Four of these carry the upper body of a robot over its base, 9,600 a year, and stand in plain sight in a gap through which a laser scanner looks. Each bridges the 51 mm from the top of a steel deck to the underside of a steel floor, both with 9 mm holes for M8 screws, and passes a plastic cover whose collar has a 30.6 mm bore, is 35 mm across outside and ends 11.5 mm above the deck. The body and its goods weigh about 750 N together, the robot brakes at up to a quarter of g, and spilt drinks collect on the cover.

An average of 190 N on each post is little, even if braking doubles it, so the joints decide the sizes. The post is turned from 6061-T6 bar in two steps.

The lower 11.5 mm is a 30 mm spigot that stands on the deck inside the collar. The 38 mm body above it forms a shoulder that covers the collar's rim, so the same screw that holds the post also keeps the plastic cover down, and a spill can't run straight into the bore.

An M8 thread 15 mm deep in each end takes a screw from below and one from above. The drilled holes leave about 7 mm of solid metal between their points. Dark grey powder coat suits a piece that guests see.

The model, in build123d:

```python
"""Post."""

from math import radians, tan
from build123d import *

ON = (Align.CENTER, Align.CENTER, Align.MIN)
COVER_Z = 195
DECK_T = 5
DECK_Z = 184
DECK_TOP = DECK_Z + DECK_T
COVER_TOP = COVER_Z + 2.5
POST_D = 38
POST_SPIGOT = 30
POST_SEAT = COVER_TOP + 3  # above what is spilt
FLOOR_Z = 240


def peg(at, way, d, length, draft=1.0):
    """A round form that widens along `way`."""
    plane = Plane(at, z_dir=way)
    return Solid.make_cone(d / 2, d / 2 + length * tan(radians(draft)), length, plane) if draft else Solid.make_cylinder(d / 2, length, plane)


BREAK = 0.5  # lead-in chamfer
POST = ((POST_SPIGOT, POST_SEAT - DECK_TOP), (POST_D, FLOOR_Z - POST_SEAT)), (8, 15), (8, 15)
PITCH = {3: 0.5, 4: 0.7, 5: 0.8, 6: 1, 8: 1.25, 10: 1.5}
TAP_DRILL = {3: 2.5, 4: 3.3, 5: 4.2, 6: 5, 8: 6.8, 10: 8.5}


def tapped(at, way, thread, depth):
    """A blind thread and the drilled hole under it."""
    return peg(at, way, thread, depth, 0) + peg(at, way, TAP_DRILL[thread], depth + 4 * PITCH[thread], 0)


def stud(steps, bottom, top):
    """A stepped round bar with a tapped hole in each end."""
    with BuildPart() as bar:
        z = 0
        for d, length in steps:
            with Locations((0, 0, z)):
                Cylinder(d / 2, length, align=ON)
            z += length
        rims = bar.edges().filter_by(GeomType.CIRCLE).sort_by(Axis.Z)
        chamfer([rims[0], rims[-1]], BREAK)
        add([tapped((0, 0, 0), (0, 0, 1), *bottom), tapped((0, 0, z), (0, 0, -1), *top)], mode=Mode.SUBTRACT)
    return bar.part


result = stud(*POST)
```
